Three insulated poles of a 35 kV breaker lie flat, side by side, and stand out from one beam. We build 500 breakers a year, for dry indoor air. Measure y rearward and z up from the first pole's axis, and x from the poles' seat.

- Poles at y 0, 440 and 880: a plug 90 across, a flange 142 across, and four M10 on a 116 circle at 45°. Their screws come from behind, through 170 openings in the frame's wall at x -51. A 3 slit joins these openings, and windows of 230 x 110 lie between them.
- Each pole carries 630 A AC. A fault pushes the middle one along y with 2.0 kN. Closing pushes each pole off its seat with about 1.4 kN, 155 above its axis.
- The beam joins that wall and end plates at y -245 and 1,040. Shaft brackets stand on its top, at z 102. Crank hubs turn down to z 110, and links below rise to z -160.

The beam has to hold three overhanging poles 51 mm in front of the wall. A folded channel does both jobs: its face is the seat, and its 51 mm flanges reach back to the wall. Welded there, the two make a box. It is closed only outside the outer poles: between them face and wall are both slit, and the upper and the lower half each work as an open channel. A tipping pole bends the upper half forward and the lower half back. It is laser-cut from 4.76 mm S235 and powder-coated with the frame.

It is 210 high. The top edge at z 102 carries the shaft brackets and stays below the crank hubs.

Each pole gets a 92 hole for its 90 plug and four 11 mm holes. Closing tips a pole with 1.4 kN x 0.155 m = 217 N m. Over the screws' 82 mm spacing that is 2.6 kN, and with half of the direct pull 3.3 kN, shared by two M10.

A 3 mm slit joins the three pole holes, so that no steel ring surrounds a single phase and heats up. Between the poles, where nothing is bolted on, windows of 230 x 110 take out about 0.85 kg each.

CAD program (build123d, mm):

```python
"""Pole beam. Here x runs along the beam (the brief's y), y up (its z) and z towards the poles (its x).
The origin lies on the seat, 3 below the first pole's axis."""

from math import cos, radians, sin
from build123d import *

def polar(origin, radius, angle):
    return Vector(origin) + Vector(radius * cos(radians(angle)), radius * sin(radians(angle)))


ZERO = Vector(0, 0)
T5 = 4.76
CLEAR = {3: 3.4, 4: 4.5, 5: 5.5, 6: 6.6, 8: 9, 10: 11, 12: 13.5}
PITCH = 440
PHASES = [k * PITCH for k in range(3)]
FRAME_FRONT = -245
FRAME_REAR = 1040
WEB_X = -66
EDDY_SLIT = 3
BEAM_T = T5
BEAM_WINDOW, BEAM_WINDOW_YS = (230, 110), [y + PITCH / 2 for y in PHASES[:2]]  # lighten the beam between the poles, where it is slit
POLE_X, POLE_Z, POLE_BEAM_Z, POLE_BEAM_HIGH, POLE_HOLE = -15, 825, 822, 210, 92
END_BEND = 5
POLE_BOLTS = [polar(ZERO, 58, 45 + 90 * k) for k in range(4)]


def outline(corners, datum=ZERO):
    """A polygon through (u, v) or (u, v, corner radius), measured from the datum."""
    points = [Vector(c[0], c[1]) - datum for c in corners]
    with BuildSketch() as sketch:
        Polygon(*points, align=None)
        for radius in {c[2] for c in corners if len(c) > 2}:
            rounded = [p for p, c in zip(points, corners) if c[2:] == (radius,)]
            fillet([v for v in sketch.vertices() if any((Vector(v) - p).length < 1e-4 for p in rounded)], radius)
    return sketch.sketch


def uv(point, *radius):
    return (point.X, point.Y, *radius)


def folded(path, thick, radius):
    """Section of a sheet with square bends: the path is one face, and the metal lies to its left."""
    points = [Vector(p) for p in path]
    ways = [(b - a).normalized() for a, b in zip(points, points[1:])]
    lefts = [Vector(-w.Y, w.X) * thick for w in ways]
    near, far = [uv(points[0])], [uv(points[0] + lefts[0])]
    for k, point in enumerate(points[1:-1]):
        turns_left = ways[k].cross(ways[k + 1]).Z > 0
        near.append(uv(point, radius + thick if turns_left else radius))
        far.append(uv(point + lefts[k] + lefts[k + 1], radius if turns_left else radius + thick))
    return outline([*near, uv(points[-1]), uv(points[-1] + lefts[-1]), *far[::-1]])


def channel(wide, deep, thick, radius):
    """A folded U, its back on v = 0; a negative depth turns the flanges down."""
    half = wide / 2 if deep > 0 else -wide / 2
    return folded([(-half, deep), (-half, 0), (half, 0), (half, deep)], thick, radius)


def holes(diameter, places, datum=ZERO):
    """Through holes along z."""
    with Locations(*[Vector(p) - datum for p in places]):
        Hole(diameter / 2)


poles = [Vector(y, POLE_Z - POLE_BEAM_Z) for y in PHASES]
with BuildPart() as beam:
    extrude(Plane.YZ.offset(FRAME_FRONT) * channel(POLE_BEAM_HIGH, WEB_X - POLE_X, BEAM_T, END_BEND), FRAME_REAR - FRAME_FRONT)
    holes(POLE_HOLE, poles)
    holes(CLEAR[10], [pole + bolt for pole in poles for bolt in POLE_BOLTS])
    with BuildSketch():
        with Locations(poles[1]):
            Rectangle(2 * PITCH, EDDY_SLIT)
        with Locations(*[(y, POLE_Z - POLE_BEAM_Z) for y in BEAM_WINDOW_YS]):
            SlotOverall(*BEAM_WINDOW)
    extrude(amount=-BEAM_T, mode=Mode.SUBTRACT)

result = beam.part
```
